- Carries a drone's satellite receiver and three antennas at the tail; 22 g in all, about 5 N in a hard landing.
- Datum: underside of the top plate on the centre line; y to the nose, z up.
- Standoffs 6 mm across and 30 mm long at (±11, -116) set the plate gap. Cables pass between them.
- Top plate: 3.4 mm holes at (0, -136) and (0, -160); it ends at y = -168. The lower plate ends at y = -124.
- Receiver 18 x 18 x 4 mm under a 15 x 15 x 4 mm patch, at y = -184, facing the sky. Its lead, six 0.8 mm cores side by side, leaves toward the nose at x = -6.6.
- Dipole barrel, 6 mm across, 16 mm long, lying crosswise at (0, -133, -26).
- Two 4 mm antenna stalks with leads at their ends: from (14, -131, -16) toward (49, -166, -41), and from (11, -151, -13) toward (27, -145, 33).
- Antennas are bonded. Dew. 300 a year.

Four devices point four ways, two of them at compound angles. Powder-printed PA12 makes all the seats in one piece, without supports or a mould with side cores.

Two 10 mm sleeves slip over the standoffs with 6.5 mm bores. They are 29.5 mm long, so the standoffs and not the nylon set the plate gap. A web joins them, with a 12 x 11 mm opening for cables. From there an 8 x 8 mm spine runs back under the top plate, with two 2.3 mm pilots for thread-forming screws.

The receiver's pocket is 18.4 mm square and 5 mm deep, behind the end of the plate. That puts the patch's top 3 mm above the datum, in open view. The barrel bore is 6.3 mm and the stalk sockets 4.3 mm, leaving 0.15 mm all round for glue. Each socket has a 2 mm floor with a 2.8 mm hole for the lead.

The model, in build123d:

```python
"""Tail mount. Its origin lies under the top plate, on the centre line."""

from build123d import *

BASE = (Align.CENTER, Align.CENTER, Align.MIN)
HUNG = (Align.CENTER, Align.CENTER, Align.MAX)
PILOT_29 = 2.3
ARM_T = 8
PLATE_T = 3
STANDOFF_D, STANDOFF_L = 6, 30
NOSE_POSTS, FRONT_POSTS, REAR_POSTS, TAIL_POSTS = ([(-x, y), (x, y)] for x, y in ((18, 86), (18, 36), (18, -66), (11, -116)))
LEG_H = 125
ARM_Z = LEG_H
MAIN_Z = ARM_Z + ARM_T
BAY_Z = MAIN_Z + PLATE_T
TOP_Z = BAY_Z + STANDOFF_L
SLEEVE_D, SLEEVE_PLAY, SPINE_W, SPINE_H = 10, 0.5, 8, 8
TAIL_SCREWS = [(0, -136), (0, -160)]
GPS = (18, 18, 4)
GPS_Y = -184
GPS_SEAT = 22
GPS_SUNK = 5
GPS_LEAD_X = -6.6
DIPOLE_AT = (0, -133, 140)
BARREL_D = 6
BARREL_L = 16
STALK_D, SOCKET_D, SOCKET_L, SOCKET_FLOOR, GLUE_GAP = 4, 8.5, 11, 2, 0.15
TEE_FROM = (14, -131, 150)
TEE_TO = (49, -166, 125)
OMNI_FROM = (11, -151, 153)
OMNI_TO = (27, -145, 199)


def aim(start, end):
    """At start, z toward end, x level."""
    way = Vector(end) - Vector(start)
    level = Vector(0, 0, 1).cross(way)
    return Plane(start, level if level.length > 1e-6 else (0, 1, 0), way).location


down = Pos(0, 0, -TOP_Z)
post_y, height = TAIL_POSTS[0][1], STANDOFF_L - SLEEVE_PLAY
sockets = [down * aim(TEE_FROM, TEE_TO), down * aim(OMNI_FROM, OMNI_TO)]
barrel = down * Location(DIPOLE_AT, (0, 90, 0))
with BuildPart() as mount:
    with BuildSketch():
        with Locations(*TAIL_POSTS):
            Circle(SLEEVE_D / 2)
        with Locations((0, post_y - 3)):
            Rectangle(2 * TAIL_POSTS[1][0], 3)
    extrude(amount=-height)
    with Locations((0, post_y - 3, -SPINE_H)):
        Box(2 * TAIL_POSTS[1][0] - SLEEVE_D, 4, 11, align=HUNG, mode=Mode.SUBTRACT)  # cables pass the web
    with Locations((0, (post_y - 3 + DIPOLE_AT[1]) / 2, -height)):
        Box(SPINE_W, post_y - 3 - DIPOLE_AT[1], 7, align=BASE)
    with BuildSketch():
        with Locations((0, (post_y - 3 + GPS_Y) / 2)):
            Rectangle(SPINE_W, post_y - 3 - GPS_Y)
        with Locations((0, GPS_Y)):
            RectangleRounded(GPS_SEAT, GPS_SEAT, 3)
    extrude(amount=-SPINE_H)
    with Locations(barrel):
        Cylinder(BARREL_D / 2 + 2, BARREL_L)
    with Locations(*sockets):
        Cylinder(SOCKET_D / 2, SOCKET_L, align=BASE)
    with BuildSketch(Plane.XZ.offset(3 - TEE_FROM[1])):
        Polygon((0, -SPINE_H), (TEE_FROM[0] + 2, TEE_FROM[2] - TOP_Z - 5), (TEE_FROM[0] + 5, TEE_FROM[2] - TOP_Z - 1), (SPINE_W / 2, -2), align=None)  # ribs to the sockets
    extrude(amount=2, both=True)
    with Locations((0, OMNI_FROM[1] + 1, 2.5 - SPINE_H)):
        Box(OMNI_FROM[0] + 2, 5, 4, align=(Align.MIN, Align.CENTER, Align.CENTER))
    with Locations(*sockets):
        Cylinder(1.4, SOCKET_L, mode=Mode.SUBTRACT)  # for the antenna's lead
        with Locations((0, 0, SOCKET_FLOOR)):
            Cylinder(STALK_D / 2 + GLUE_GAP, SOCKET_L + 4, align=BASE, mode=Mode.SUBTRACT)
    with Locations(barrel):
        Cylinder(BARREL_D / 2 + GLUE_GAP, BARREL_L, mode=Mode.SUBTRACT)
    with Locations(*TAIL_POSTS):
        Cylinder(STANDOFF_D / 2 + SLEEVE_PLAY / 2, height, align=HUNG, mode=Mode.SUBTRACT)
    with Locations(*TAIL_SCREWS):
        Cylinder(PILOT_29 / 2, SPINE_H, align=HUNG, mode=Mode.SUBTRACT)
    with Locations((0, GPS_Y)):
        Box(GPS[0] + 0.4, GPS[1] + 0.4, GPS_SUNK, align=HUNG, mode=Mode.SUBTRACT)
    with Locations((GPS_LEAD_X, GPS_Y + GPS_SEAT / 2)):
        Box(5.2, 6, GPS_SUNK, align=HUNG, mode=Mode.SUBTRACT)  # for the receiver's lead

result = mount.part
```
